Three of these rest under each silicon wafer on a robot's carrier in high vacuum, and nothing else keeps the wafer from sliding. The carrier is 1.3 mm thick at the pad, with a 3 mm hole countersunk 0.5 mm at 45 degrees on its underside, where nothing may protrude; the strip of metal round the hole is 11 mm wide, and the wafer's back must stay at least 0.3 mm below the edge of a step 1.2 mm high. A pad carries up to 4.4 N, usual moves accelerate at 2 m/s² with a short peak of 3.3 m/s², and the yearly need is 1,800, replaceable by hand.

Friction is the whole task. The peak of 3.3 m/s² needs a coefficient of 0.34; FKM on silicon should give about 0.8, to be tested in vacuum. At 1,800 a year a small two-plate mould pays. It parts under the head, so no flash line touches the wafer.

The head is 7 mm across and 0.8 mm high. It fits the 11 mm strip and leaves the wafer's back 0.4 mm below the step's edge. Pressure is 4.4 N over 37 mm², or 0.12 MPa.

The stem is 3.1 mm in a 3 mm hole, so it sits tight. A barb 3.8 mm across opens into the countersink and ends 0.1 mm above the underside, which leaves room for the rubber to bulge. The pad is pushed in and pulled out without a tool or glue. A 1.3 mm hole runs right through, to let out the gas between pad and wafer. Rubber keeps its volume, so the stem's 6.2 mm² in a hole of 7.1 mm² leaves the vent about 1 mm wide. A 3.3 mm stem would bring 7.2 mm²: the vent would be pinched shut, or the foot squeezed out below the underside.

The model, in build123d:

```python
"""Wafer pad. Only its friction holds the wafer: about 0.8, against the 0.2 that 2 m/s2 ask for."""

from build123d import *

BLADE_T = 2.5
BLADE_STEP = 1.2
PAD_D = 7
PAD_T = 0.8
PAD_VENT_D = 1.3
PAD_HOLE_D, PAD_PRESS, PAD_BARB = 3, 0.1, 0.4  # the barb lies in a countersink under the blade; more press would shut the vent
PAD_RECESS = 0.1  # from the blade's underside up to the foot

foot, stem, vent = BLADE_STEP - BLADE_T + PAD_RECESS, (PAD_HOLE_D + PAD_PRESS) / 2, PAD_VENT_D / 2
with BuildPart() as pad:
    with BuildSketch(Plane.XZ):
        Polygon((vent, foot), (PAD_HOLE_D / 2 + PAD_BARB, foot), (stem, foot + PAD_BARB - PAD_PRESS / 2), (stem, 0), (PAD_D / 2, 0), (PAD_D / 2, PAD_T), (vent, PAD_T), align=None)
    revolve(axis=Axis.Z)

result = pad.part
```
